This removable cover closes the rear half of a crane's power box against rain. Positions are forward from the box's rear end and up from the underside of its floor. Inside it stand a rear wall, 533.4 mm wide and 462.5 high, and a front hoop, 535 wide and equally high; the next cover begins at 428. M6 threads wait on both sides at (35, 23), (376, 23) and, in the hoop, (414, 76), (414, 114) and (414, 385), and on top at 414, 200 mm either side of the middle. The right side carries a 1.9 kg charger on four M5 screws at (192 ± 104, 408 ± 24), a 22 mm isolator at (338, 321), M6 rail clips at (20, 420) and (390, 420), and an edge guard on M5 screws at (9, 60) and (9, 195). The charger runs on 230 V, so the cover needs an M6 earth stud inside this side, at (372, 370). On top sit a 22 mm stop button at 378, 217 mm left, and a lifting eye at 388, 63 mm right. 60 a year.

One sheet folded twice makes roof and both sides, with no seam between them for rain to enter. I use 2.5 mm S235, laser-cut with all its holes and folded to 3 mm inside radius. It is 540 mm wide outside, so the rear wall fits inside with 0.8 mm a side. At 427 mm long it ends 1 mm short of the next cover. The sheet is too thin to tap, so the threads are in the frame behind it, in the fittings or in nuts, and it needs only clearance holes: 6.6 mm for M6, 5.5 for M5 and 22.5 for the panel devices. The hoop backs the front edge, which therefore needs no flange. The lifting eye and the earth stud are welded on. At about 12 kg, one person can lift the bare cover off. Its cut edges are brushed by 0.3 mm while the blank is flat, because hands will hold them.

CAD program (CadQuery, mm):

```python
"""Hood.

The solid has x to the left, y up and z forward; the box's rear end is z = 90, and the underside of its floor is y = 295.
Places in the lists are given from the same origin, only CHARGER_SCREWS from the charger's middle: forward first, then up (side view) or to the left (plan).
"""

import cadquery as cq


def grid(xs, ys):
    return [(x, y) for x in xs for y in ys]


def both(size):
    return -size, size


CLEAR = {3: 3.4, 4: 4.5, 5: 5.5, 6: 6.6, 8: 9, 10: 11, 12: 13.5, 16: 17.5, 20: 22}
EDGE_BREAK = 0.3
PANEL_D = 22
PANEL_HOLE_D = PANEL_D + 0.5
AXLE_Z = 130
SLEEVE_H = 80
SILL_H = 100
SILL_LOW = AXLE_Z + SLEEVE_H / 2
SILL_TOP = SILL_LOW + SILL_H
BEARER_T = 25
BOX_REAR = 90
BOX_HALF = 270
BOX_TOP = 760
SEAM = 517
SKIN_T = 2.5
SKIN_R = 3
BOX_LOW = SILL_TOP + BEARER_T
HOOD_SCREWS = [(x, 318) for x in (125, 466)]
HOOD_SEAM_X = 504
SEAM_SCREW_Z = (409, 680)
SEAM_SCREW_Y = both(200)
HOOD_SEAM_SCREWS = [(HOOD_SEAM_X, z) for z in (371, *SEAM_SCREW_Z)]
CORNER_SCREWS = [(BOX_REAR + 9, z) for z in (355, 490)]
CHARGER_AT, CHARGER_SCREWS = (282, 703), grid(both(104), both(24))
ISOLATOR_AT = (428, 616)
STOP_BUTTON_AT = (468, 217)
GRAB_Z = 715
GRAB_CLIPS = (110, 480)


def about(centre, places):
    return [(centre[0] + x, centre[1] + y) for x, y in places]


def block(half, top, radius):
    """A block on the hood's underside, with its two upper corners rounded."""
    return (
        cq.Workplane("XY", origin=(0, BOX_LOW, BOX_REAR))
        .box(2 * half, top - BOX_LOW, SEAM - BOX_REAR, centered=(True, False, False))
        .edges("|Z and >Y")
        .fillet(radius)
    )


brushed = True

hood = block(BOX_HALF, BOX_TOP, SKIN_R + SKIN_T).cut(block(BOX_HALF - SKIN_T, BOX_TOP - SKIN_T, SKIN_R))

# The edges between a folded sheet's skins and the narrow faces that the laser leaves; they are brushed while the blank is flat.
if brushed:
    hood = (
        hood.faces("<Z or >Z or <Y")
        .edges()
        .filter(lambda edge: abs(edge.Length() - SKIN_T) > 0.01)
        .chamfer(EDGE_BREAK)
    )

# Places (x, z) of the side view, and places (x, y) of the plan.
side = cq.Workplane("ZY", origin=(-BOX_HALF, 0, 0))
plan = cq.Workplane("ZX", origin=(0, BOX_TOP, 0))

# Through both flanks of the folded sheet.
hood = hood.copyWorkplane(side).pushPoints(HOOD_SCREWS + HOOD_SEAM_SCREWS).hole(CLEAR[6])

# Through its top.
hood = hood.copyWorkplane(plan).pushPoints([(HOOD_SEAM_X, y) for y in SEAM_SCREW_Y]).hole(CLEAR[6], 2 * SKIN_T)
hood = hood.copyWorkplane(plan).pushPoints([STOP_BUTTON_AT]).hole(PANEL_HOLE_D, 2 * SKIN_T)

# Through the right flank only.
for d, places in (
    (CLEAR[5], about(CHARGER_AT, CHARGER_SCREWS) + CORNER_SCREWS),
    (CLEAR[6], [(x, GRAB_Z) for x in GRAB_CLIPS]),
    (PANEL_HOLE_D, [ISOLATOR_AT]),
):
    hood = hood.copyWorkplane(side).pushPoints(places).hole(d, 2 * SKIN_T)

result = hood
```
